- Needed: 20,000 a year, four to a small quadcopter. The maker assembles circuit boards and has no mould tools.
- It carries the craft with the frame's underside 24 mm above the floor, and backs up the motor while a propeller is pressed on.
- Positions are from the motor's vertical axis and the frame's underside.
- Frame: a cross-shaped circuit board, 1.6 mm thick, routed from a panel. Along the arm it has a slot inboard and a notch outboard, both 1.7 mm wide, starting 7.07 mm from the axis with R0.5 corners and free to 12 mm. Beside them, both its faces have lands for soldering the leg.
- Rubber grommet, fitted later: 13.4 mm across, 2 mm proud of both faces.
- Motor: 7 mm across, its end 7.2 mm down. Two 0.7 mm leads leave that end, 1.7 mm to either side of the arm's centre plane.
- Fitting: by hand from below, staying put at once.
- Loads at the foot: 29 N up, 15 N across the arm.

A cross-shaped board leaves waste between its arms, and a flat leg of 20 x 27.6 mm can be routed from it. That gives 1.6 mm FR4 with no tool and almost no material cost. Standing on edge, it fits the 1.7 mm slots and passes between the motor's leads.

The leg is a U round the grommet, with a 13.8 mm saddle and a 7.6 mm pocket whose floor meets the motor's end. A jaw in each prong takes the frame's edge between a shoulder and a barb.

The barbs must spring 0.45 mm each. A slit parts the prongs and opens into a window, so they flex down to 19.5 mm at about 120 MPa. With the slit alone they would be shorter and much stiffer, and see over 400 MPa.

Sideways, 15 N x 24 mm on two 2.1 mm tabs gives about 200 MPa, against some 350 MPa. The tabs are soldered to the frame once they have snapped in. Bare FR4 takes no solder, so each tab has a copper land on both faces, 1.4 mm wide, from 2 mm below the frame's underside to 3 mm above it. The lands are etched along with the frame's copper, and stay at least 0.35 mm clear of the routed edges. The leg's 1.6 mm is measured over them, so the tabs still enter the 1.7 mm slots. The program draws only the outline; the lands belong in the panel's artwork, and a comment gives their place.

The model, in CadQuery:

```python
"""Leg. Lies flat as it is routed: y runs up the leg, and y = 0 bears on the frame's underside. Its two prongs spring apart as their barbs pass the frame."""

import math
import cadquery as cq

BOARD_T = 1.6
CUTTER_R = 0.5
LEG_H = 24
EAR_OUT = 10
TAB_IN = 7.9
TAB_H = 3.6
BARB_PLAY = 0.1  # over the frame
BARB_LAND = 0.3
BARB_ANGLE = 22  # of its lead-in
TAB_CHAMFER = 0.4
EAR_DROP = 3
SHANK = (8, 4.5)
KNEE_DROP = 12
SHIN = (7.1, 18)
FOOT_W = 9.6
FOOT_R = 1
SADDLE_W = 13.8
SADDLE_DROP = 2.2
POCKET_W = 7.6
MOTOR_DROP = 7.2
RELIEF_R = 0.8
SLIT_W = 1.2
WINDOW = [(3, 10.7), (3.9, 13.3), (2.3, 19.5)]

jaw = BOARD_T + BARB_PLAY
barb_top = (SADDLE_W / 2 + (TAB_H - jaw - BARB_LAND) * math.tan(math.radians(BARB_ANGLE)), TAB_H)


def corners(*places):
    return lambda e: any(math.dist((e.Center().x, e.Center().y), p) < 0.01 for p in places)


leg = (
    cq.Workplane("XY")
    .polyline([(0, -MOTOR_DROP), (POCKET_W / 2, -MOTOR_DROP), (POCKET_W / 2, -SADDLE_DROP), (SADDLE_W / 2, -SADDLE_DROP),
               (SADDLE_W / 2, jaw + BARB_LAND), barb_top, (EAR_OUT, TAB_H), (EAR_OUT, -EAR_DROP),
               (SHANK[0], -SHANK[1]), (SHANK[0], -KNEE_DROP)])
    .threePointArc((SHIN[0], -SHIN[1]), (FOOT_W / 2, -LEG_H))
    .lineTo(0, -LEG_H)
    .close()
    .extrude(BOARD_T)
)
leg = leg.edges("|Z").filter(corners((FOOT_W / 2, -LEG_H), (SHANK[0], -SHANK[1]))).fillet(FOOT_R)
leg = (
    leg.edges("|Z")
    .filter(corners((SADDLE_W / 2, -SADDLE_DROP), (POCKET_W / 2, -SADDLE_DROP), (EAR_OUT, -EAR_DROP)))
    .fillet(CUTTER_R)
)
leg = leg.edges("|Z").filter(corners((EAR_OUT, TAB_H))).chamfer(TAB_CHAMFER)

# The jaw that takes the frame, between shoulder and barb
jaw_slot = (
    cq.Workplane("XY")
    .box(TAB_IN / 2, jaw, BOARD_T, centered=False)
    .edges("|Z")
    .fillet(CUTTER_R)
    .translate((TAB_IN / 2, 0, 0))
)

# A cutter relief, so that the motor seats on a flat edge
relief_x = POCKET_W / 2 + RELIEF_R / 4
relief_y = RELIEF_R - MOTOR_DROP
relief = (
    cq.Workplane("XY")
    .moveTo(relief_x, -MOTOR_DROP)
    .threePointArc((relief_x + RELIEF_R, relief_y), (relief_x - RELIEF_R, relief_y))
    .lineTo(relief_x - RELIEF_R, -MOTOR_DROP)
    .close()
    .extrude(BOARD_T)
)

leg = leg.cut(jaw_slot).cut(relief).mirror("YZ", union=True)

window = (
    cq.Workplane("XY")
    .polyline([(x, -y) for x, y in WINDOW[::-1]] + [(-x, -y) for x, y in WINDOW])
    .close()
    .extrude(BOARD_T)
    .edges("|Z")
    .fillet(RELIEF_R)
)
slit = (
    cq.Workplane("XY")
    .box(SLIT_W, WINDOW[1][1], BOARD_T, centered=(True, False, False))
    .translate((0, -WINDOW[1][1], 0))
)
# In the panel's artwork, each tab has a copper land on both faces, free of solder mask: 8.25 to 9.65 from the middle, and y = -2 to 3

result = leg.cut(window).cut(slit)
```
